Lower half of a toy quadcopter's body, 200,000 a year. Datum: body axis, z from the floor, arms at 45°. Sizes in mm. It must be light.

- Upper shell: meets it at z 66, with a lip 1 deep inside the rim. On each arm, 50 out, its boss for the closing screw, 3.3 wide at the end, reaches z 65.3.
- Rotor axes: 93.3 out. Round each, a drive plate rests at z 62, with 3.5 spigots at radius 13.4, ±110° from outward. A guard's peg, 3.4 wide at its end, reaches z 60.3 at radius 13.4, outward.
- Legs: bear at z 55; 3 mm peg 42 out, screw 36 out; 12 N up at 77.6 out.
- Light covers: 14 × 5, 63 out, seated at z 61.5.
- Board: four grommets at (±18, ±18), bore 3.4, clamped from z 63.75 to 67.05; 3 × 3 switch slider at (0, −17.6), travel 3.
- Pouch cell: 42 × 25 × 8, upward from z 53; it swells. Its 6.4 × 4 socket hangs on leads from the board at (−20.2, 7.2) and must pass into the bay.
- Cell's door: two tongues 6 × 1.2 at x ±10.5, M2 screw at y 16.6; 30 N pull.
- Leads: pairs of 0.8 and 0.6 along each arm.

Most loads of the craft meet in this piece, yet it must stay light, so it is a 0.8 mm PP skin stiffened by ribs. It is injection moulded and parts at the seam. Every pocket opens straight up or down, so the mould needs no slides.

- **Drives:** the spigot seats are 3.42 mm wide and grip the 3.5 mm spigots, which holds each drive until the shells close.
- **Legs:** a rib runs from each leg's screw to the arm's closing screw and carries the landing load on to the upper shell.
- **Cell:** the bay is 8.9 mm deep, which leaves 0.9 mm for swelling. Ribs in its roof bear only on the cell's long edges.
- **Door:** two keepers take the tongues. A boss takes a brass nut, set in with heat, for the M2 screw.
- **Board:** each post has a shoulder under its grommet and a spigot 3.3 mm high that the screw stops on, so the squeeze is always the same.
- **Leads:** rib notches 0.1 mm narrower than each pair hold it.

The part in build123d (millimetres):

```python
"""Lower shell."""

import functools
import itertools
import math
from build123d import *

DRAFT, LEAD_IN = 1, 0.3
GRIP = 0.08  # interference of a press fit in plastic
SMALL_LENGTH = 6
SMALL_PILOT = 1.3
SMALL_CLEAR = 1.9
SMALL_WELL = 3.6
NUT_D = 3
NUT_SEAT = 5
NUT_BOSS_D = 6.8
MOTOR_WIRE = 0.8
LIGHT_WIRE = 0.6
SPACING = 132
ARM = SPACING / math.sqrt(2)
ARMS = {"front right": 45, "front left": 135, "rear left": 225, "rear right": 315}
SEAM, WALL = 66, 0.8
RIM = [(20.8, 20.8, 6, 5), (27.5, 16.2, 5.8, 4.2), (36, 13.4, 5.4, 3.4), (48, 11.1, 4.8, 3.1), (60, 9.2, 4.1, 3), (70, 7.7, 3.4, 2.9),
       (77, 7.4, 2.9, 2.8), (83, 8, 2.6, 2.6), (88.5, 7.6, 2.2, 2.2), (93, 4.8, 1.8, 1.8), (94.8, 0, 1.6, 1.6)]
CROWN = (79, 11, 55)
BELLY = (54.5, -16, 108)
SHOULDER_R = 2
LIP_H = 1
POD_R = 17.5
CUP_BOTTOM, CUP_EDGE = 53.9, 4.5
SIDE_VENTS, SIDE_VENT_W, SIDE_VENT_Z = (32.3, 34.5), 1, 62.8
CUP_VENTS, CUP_VENT_R, CUP_VENT_D = 6, 6.5, 3.4
PIP_D = 1.6
PIP_H = 0.3
PIP_PITCH = 3
HANDS = {"front right": 1, "front left": -1, "rear left": 1, "rear right": -1}  # 1: anticlockwise from above
POST_R, POD_SCREW_TURN, ARM_SCREW = 13.4, 110, 50
POD_JOINT, ARM_JOINT = 62, 67  # tops of the screw wells
WELL_D, WELL_FLOOR, SPIGOT_D, SPIGOT_H, SPIGOT_PLAY, BOSS_D = 5.1, 2.5, 3.5, 1.7, 0.2, 3.7
RIBS, RIB_T, WIRE_Y, WIRE_Z = (38.5, ARM_SCREW, 73), 0.7, 4.2, 63.6
PINCH = 0.1  # a notch is so much narrower than the pair of leads that it holds
BATTERY, BATTERY_X = (42, 25, 8), 3.2  # its leads leave the end toward -x, where the bay has room for their bend
BAY_L, BAY_W, BAY_MOUTH, BAY_TOP = 49.4, 26, 53, 61.9  # a tenth higher than the cell, which swells
BAY_LEDGE_Y, BAY_LEDGE_Z = 10.6, BAY_MOUTH + BATTERY[2] + 0.2  # ribs under the roof, over the cell's long edges, which don't swell
BAY_STOP_X, BAY_STOP_Y = BATTERY_X - BATTERY[0] / 2 - 0.5, 10.6  # ribs that keep the cell off its leads
DOOR_T, DOOR_SCREW_Y, TONGUE_X, TONGUE_W, TONGUE_L, TONGUE_T = 1, 16.6, 10.5, 6, 4, 1.2
BOARD = (44, 44, 0.8)
BOARD_Z = 65
BOARD_HOLES = [(sx * 18, sy * 18) for sx in (1, -1) for sy in (1, -1)]
DAMPER_H = 1.4
DAMPER_SQUEEZE = 0.15
BOARD_POST_D, BOARD_SPIGOT_D = 4.4, 3.4
ROOF_HOLE, ROOF_HOLE_AT = (5.2, 7.6), (-21.8, 6.6)  # the socket passes it into the bay
SWITCH_AT = (0, -17.6)
SLIDER = 3
SWITCH_TRAVEL = 3
LENS_AT, LENS_L, LENS_W, LENS_BOTTOM, LENS_SEAT = 63, 14, 5, 56.9, 61.5
LEG_TOP = 55
LEG_SCREW = 36
LEG_FLOOR = 1.4
LEG_BOSS_D = 5.6
LEG_PEG = 42
LEG_PEG_D = 3


def polar(r, turn):
    return (r * math.cos(math.radians(turn)), r * math.sin(math.radians(turn)))


POD_SCREWS = [polar(POST_R, s * POD_SCREW_TURN) for s in (1, -1)]
BOARD_TOP = BOARD_Z + BOARD[2]
BOARD_SEAT, BOARD_CLAMP = BOARD_Z - DAMPER_H + DAMPER_SQUEEZE, BOARD_TOP + DAMPER_H - DAMPER_SQUEEZE


def turned(*points):
    """A body of revolution about z through (r, z) points."""
    with BuildPart() as body:
        with BuildSketch(Plane.XZ):
            with BuildLine():
                Polyline(*points, close=True)
            make_face()
        revolve(axis=Axis.Z)
    return body.part


def drum(d, z0, z1, edge=0.0, lean=DRAFT):
    """A round boss, d across at z0, that narrows toward z1 and has its edge rounded there."""
    r1 = d / 2 - abs(z1 - z0) * math.tan(math.radians(lean))
    with BuildPart() as boss:
        with BuildSketch(Plane.XZ) as half:
            with BuildLine():
                Polyline((0, z0), (d / 2, z0), (r1, z1), (0, z1), close=True)
            make_face()
            if edge:
                fillet(half.vertices().sort_by_distance((r1, z1, 0))[0], edge)
        revolve(axis=Axis.Z)
    return boss.part


def bore(d, mouth, end, lead=LEAD_IN, lean=0.0):
    """A hole of diameter d from its mouth, which has a lead-in, to its end."""
    way = math.copysign(1, end - mouth)
    narrow = abs(end - mouth) * math.tan(math.radians(lean))
    return turned((0, mouth), (d / 2 + lead, mouth), (d / 2, mouth + way * lead), (d / 2 - narrow, end), (0, end))


def block(x0, x1, y0, y1, z0, z1):
    return Solid.make_box(abs(x1 - x0), abs(y1 - y0), abs(z1 - z0), Plane((min(x0, x1), min(y0, y1), min(z0, z1))))


def prism(face, z0, z1, lean=0.0):
    """A plan outline, true at z0, carried to z1 and narrowing by the draft angle lean."""
    way = (0, 0, math.copysign(1, z1 - z0))
    with BuildPart() as body:
        extrude([Pos(0, 0, z0) * f for f in face.faces()], amount=abs(z1 - z0), dir=way)
        if lean:
            draft([f for f in body.faces() if abs(f.normal_at().Z) < 0.01], Plane((0, 0, z0), z_dir=way), lean)
    return body.part


def fin(x0, x1, thick, root, tip):
    """A rib along x, thick at its tip and drafted back to its root."""
    wide = thick / 2 + abs(tip - root) * math.tan(math.radians(DRAFT / 2))
    corners = [(x0, -wide, root), (x0, wide, root), (x0, thick / 2, tip), (x0, -thick / 2, tip)]
    return Solid.extrude(Face(Wire.make_polygon(corners)), (x1 - x0, 0, 0))


def stadium(length, width):
    with BuildSketch() as plan:
        SlotOverall(length, width)
    return plan.sketch


def rounded(length, width, corner):
    with BuildSketch() as plan:
        RectangleRounded(length, width, corner)
    return plan.sketch


def nut_seat(face):
    """Over the face that a door is screwed to: the hole that its nut is melted into, flush with that face."""
    return bore(NUT_D, face, face + NUT_SEAT, lean=DRAFT / 2)


def pips(hand, root, tip):
    """The mark of a hand of rotor, in a row along x."""
    return [Pos(x, 0) * drum(PIP_D, root, tip, lean=5) for x in ((0,) if hand > 0 else (-PIP_PITCH / 2, PIP_PITCH / 2))]


def on_arms(*shapes):
    return [s.rotate(Axis.Z, a) for a in ARMS.values() for s in shapes]


def on_pods(*shapes):
    return on_arms(*(Pos(ARM, 0) * s for s in shapes))


def level(profile, r):
    """Height of the crown or the belly at radius r."""
    middle, fall, half = profile
    return middle - fall * r * r / (r * r + half * half)


def rim_line(place):
    """The outline of half an arm, waist to tip; place gives the inset and the height for each row of RIM."""
    rim = [Vector(row[:2]) for row in RIM]
    ways = [Vector(1, -1), *(b - a for a, b in zip(rim, rim[2:])), Vector(0, -1)]
    points = [p + way.normalized().cross(Vector(0, 0, 1)) * place(row)[0] + Vector(0, 0, place(row)[1]) for p, way, row in zip(rim, ways, RIM)]
    run = [0, *itertools.accumulate((b - a).length for a, b in zip(rim, rim[1:]))]
    ends = [ways[k].normalized() * ((points[k] - points[j]).length / abs(run[k] - run[j])) for k, j in ((0, 1), (-1, -2))]
    return Edge.make_spline(points, ends, parameters=run, scale=False)


def star(line):
    return Face(Wire(on_arms(line.mirror(Plane.XZ), line)))


def star_solid(lines):
    slope = Shell.make_loft([Wire([line]) for line in lines]).face()
    return Solid(Shell([*on_arms(slope, slope.mirror(Plane.XZ)), star(lines[0]), star(lines[-1])])).fix()


@functools.cache
def hull(side, wall=0.0):
    """The X-shaped body above (1) or below (-1) the seam; with wall, the room inside it."""
    profile = CROWN if side > 0 else BELLY

    def flank(t):
        def place(row):
            high, lean = abs(level(profile, math.hypot(*row[:2])) - SEAM), row[2 if side > 0 else 3]
            return lean * (0.2 * t + 0.8 * t * t) + wall * math.hypot(1, lean * (0.2 + 1.6 * t) / high), SEAM + side * high * t
        return place

    lines = [rim_line(flank(t)) for t in (0, 0.3, 0.6, 0.9, 1.15)]
    lines.append(rim_line(lambda row: (flank(1.22)(row)[0], SEAM + side * 16)))
    grid = range(-72, 73, 12)
    skin = Face.make_surface_from_array_of_points([[(x, y, level(profile, math.hypot(x, y)) - side * wall) for x in grid] for y in grid], 0.005, min_deg=3)
    with BuildPart() as body:
        add(star_solid(lines))
        add(Solid.extrude(skin, (0, 0, -side * 20)), mode=Mode.INTERSECT)
        if not wall:
            fillet(body.faces().filter_by(GeomType.BSPLINE).sort_by(SortBy.AREA)[-1].edges(), SHOULDER_R)
    return body.part


@functools.cache
def lower_body(wall=0.0):
    with BuildPart() as body:
        add(hull(-1, wall))
        add(on_pods(drum(2 * (POD_R - wall), SEAM, CUP_BOTTOM + wall, CUP_EDGE - wall, 2.5)))
    return body.part


def bay_plan(grow=0.0):
    return rounded(BAY_L + 2 * grow, BAY_W + 2 * grow, 1 + max(grow, -0.5))


WELLS = [((ARM_SCREW, 0), ARM_JOINT), *[((ARM + x, y), POD_JOINT) for x, y in (*POD_SCREWS, (POST_R, 0))]]
KEEPER_Y, KEEPER_L, KEEPER_BOTTOM = -BAY_W / 2 - WALL, TONGUE_L + 0.4 + WALL, BAY_MOUTH - TONGUE_T - DOOR_T
LEG_SOCKET_TOP = LEG_TOP - LEG_FLOOR + SMALL_LENGTH + 0.6
POST_PILOT_END = BOARD_CLAMP - SMALL_LENGTH - 1


def at_tongues(*shapes):
    return [Pos(s * TONGUE_X, 0) * shape for s in (1, -1) for shape in shapes]


def lower_pockets():
    """What is open from below: battery bay, screw wells, leg sockets, the hollows of the board's posts and the seat of the door's nut."""
    flare = 2 * math.tan(math.radians(DRAFT / 2))
    wells = [Pos(at) * drum(SMALL_WELL + flare * (top - WELL_FLOOR - BAY_MOUTH), BAY_MOUTH, top - WELL_FLOOR, lean=DRAFT / 2) for at, top in WELLS]
    sockets = [Pos(LEG_PEG, 0) * bore(LEG_PEG_D + 0.15, LEG_TOP, LEG_SOCKET_TOP, lean=DRAFT / 2),
               Pos(LEG_SCREW, 0) * Rot(0, 0, 90) * bore(SMALL_PILOT, LEG_TOP, LEG_SOCKET_TOP, 0.2)]
    with BuildPart() as bay:
        add(prism(bay_plan(), BAY_MOUTH, BAY_TOP, DRAFT / 2))
        add([Pos(BAY_STOP_X - WALL / 2, 0) * Rot(0, 0, turn) * fin(BAY_STOP_Y, BAY_W, WALL, BAY_TOP + 1, BAY_MOUTH - 1) for turn in (90, -90)], mode=Mode.SUBTRACT)
        add([Pos(0, s * (BAY_LEDGE_Y + WALL / 2)) * fin(BAY_STOP_X - WALL / 2, BAY_L, WALL, BAY_TOP + 1, BAY_LEDGE_Z) for s in (1, -1)], mode=Mode.SUBTRACT)
    return [*on_arms(*wells, *sockets), bay.part,
            *[Pos(at) * drum(BOARD_POST_D - 2 * WALL + 0.2, BAY_MOUTH, POST_PILOT_END - WALL) for at in BOARD_HOLES],
            Pos(0, DOOR_SCREW_Y) * nut_seat(BAY_MOUTH)]


def lower_recesses():
    """What is open from above: the vents under the seam; the keepers of the door's tongues and the lens windows."""
    vents = [block(x - SIDE_VENT_W / 2, x + SIDE_VENT_W / 2, s * 11, s * 16, SIDE_VENT_Z, SEAM + 1) for x in SIDE_VENTS for s in (1, -1)]
    window = prism(stadium(LENS_L - GRIP, LENS_W - GRIP), LENS_SEAT, LENS_BOTTOM - 1, DRAFT)
    keeper = Rot(0, 0, 90) * fin(KEEPER_Y - TONGUE_L - 0.3, KEEPER_Y, TONGUE_W + 0.4, BAY_TOP, BAY_MOUTH - TONGUE_T)
    return [*at_tongues(keeper), *on_arms(Pos(LENS_AT, 0) * window, *vents)]


half_flare = math.tan(math.radians(DRAFT / 2))
with BuildPart() as arm:  # wells, ribs, leg sockets and lens seat inside one arm
    add([Pos(at) * drum(WELL_D + 2 * half_flare * (top - CUP_BOTTOM), CUP_BOTTOM, top, lean=DRAFT / 2) for at, top in WELLS])
    add([Pos(ARM, 0) * Rot(0, 0, turn) * fin(POST_R, POD_R, 3.2, CUP_BOTTOM, POD_JOINT - 0.2) for turn in (0, POD_SCREW_TURN, -POD_SCREW_TURN)])
    add([Pos(x, 0) * Rot(0, 0, 90) * fin(-15, 15, RIB_T, CUP_BOTTOM, SEAM - LIP_H - 0.2) for x in RIBS])
    add([Pos(x, y) * prism(rounded(4, 2 * wire - PINCH, 0.3), SEAM, WIRE_Z - 0.6) for x in RIBS[:2] for y, wire in ((WIRE_Y, LIGHT_WIRE), (-WIRE_Y, MOTOR_WIRE))], mode=Mode.SUBTRACT)
    add([Pos(x, 0) * drum(d, LEG_TOP, LEG_SOCKET_TOP + WALL, lean=DRAFT / 2) for x, d in ((LEG_SCREW, BOSS_D + 0.2), (LEG_PEG, LEG_PEG_D + 2))])
    add(fin(LEG_SCREW, ARM_SCREW, RIB_T, CUP_BOTTOM, SEAM - LIP_H - 0.4))  # leads a landing from the leg into the arm's screw
    add(Pos(LENS_AT, 0) * prism(stadium(LENS_L + 2 * WALL, LENS_W + 2 * WALL), LENS_BOTTOM - 1, LENS_SEAT, DRAFT / 2))
    add(lower_body(WALL / 2).rotate(Axis.Z, -45).fuse(block(ARM_SCREW - 4, ARM_SCREW + 4, -4, 4, SEAM - 1, ARM_JOINT + 1)), mode=Mode.INTERSECT)
with BuildPart() as shell:
    add(lower_body())
    add(lower_body(WALL), mode=Mode.SUBTRACT)
    add(on_arms(*arm.solids()))
    # Leg pads, battery bay, keepers and boss for its door, and the pips under the pods
    add(on_arms(Pos((LEG_SCREW + LEG_PEG) / 2, 0) * prism(stadium(LEG_PEG - LEG_SCREW + LEG_BOSS_D, LEG_BOSS_D), LEG_TOP + 2.2, LEG_TOP, 2 * DRAFT)))
    add(prism(bay_plan(WALL), BAY_MOUTH, BAY_TOP + WALL, DRAFT / 2))
    add(at_tongues(Pos(0, KEEPER_Y - KEEPER_L / 2) * prism(rounded(TONGUE_W + 2.4, KEEPER_L, 0.3), BAY_MOUTH + 3.2, KEEPER_BOTTOM, DRAFT),
                   block(-TONGUE_W / 2 - 1.1, TONGUE_W / 2 + 1.1, KEEPER_Y - 0.2, KEEPER_Y + 0.5, BAY_MOUTH, BAY_MOUTH + 2.8)))
    add([Pos(0, DOOR_SCREW_Y) * drum(NUT_BOSS_D, BAY_MOUTH + 2.4, z) for z in (BAY_MOUTH, BAY_MOUTH + NUT_SEAT)])
    add([Rot(0, 0, turn) * Pos(ARM, 0) * pip for name, turn in ARMS.items() for pip in pips(HANDS[name], CUP_BOTTOM + WALL / 2, CUP_BOTTOM - PIP_H)])
    # The board's posts: a shoulder under each grommet, and a spigot through it that the screw stops on
    post_foot = level(BELLY, math.hypot(*BOARD_HOLES[0])) + WALL / 2
    post = turned((0, post_foot), (BOARD_POST_D / 2 + 0.1, post_foot), (BOARD_POST_D / 2, BOARD_SEAT), (BOARD_SPIGOT_D / 2, BOARD_SEAT),
                  (BOARD_SPIGOT_D / 2 - 0.03, BOARD_CLAMP - LEAD_IN), (BOARD_SPIGOT_D / 2 - LEAD_IN, BOARD_CLAMP), (0, BOARD_CLAMP))
    add([Pos(at) * post for at in BOARD_HOLES])
    add(lower_pockets() + lower_recesses(), mode=Mode.SUBTRACT)
    # Screw holes with the seats of the spigots, vents, and the openings for the switch and the battery's socket
    seats = [(SPIGOT_D + play) / 2 for play in (SPIGOT_PLAY, -GRIP, -GRIP, SPIGOT_PLAY)]  # tight only on the drive plate's
    holes = [Pos(at) * turned((0, top), (seat + 0.2, top), (seat, top - 0.2), (seat, top - SPIGOT_H), (SMALL_CLEAR / 2, top - SPIGOT_H),
                              (SMALL_CLEAR / 2, top - WELL_FLOOR - 0.5), (0, top - WELL_FLOOR - 0.5)) for (at, top), seat in zip(WELLS, seats)]
    add(on_arms(*holes) + on_pods(*[Pos(polar(CUP_VENT_R, 30 + 360 / CUP_VENTS * k)) * drum(CUP_VENT_D, CUP_BOTTOM - 1, CUP_BOTTOM + 2, lean=0) for k in range(CUP_VENTS)])
        + [Pos(at) * bore(SMALL_PILOT, BOARD_CLAMP, POST_PILOT_END, 0.15) for at in BOARD_HOLES]
        + [Pos(SWITCH_AT) * prism(rounded(SLIDER + SWITCH_TRAVEL + 1, SLIDER + 0.8, 0.5), BAY_MOUTH, BAY_MOUTH + 5),
           Pos(ROOF_HOLE_AT) * prism(rounded(*ROOF_HOLE, 0.5), BAY_TOP - 1, BAY_TOP + 2)], mode=Mode.SUBTRACT)

result = shell.part
```
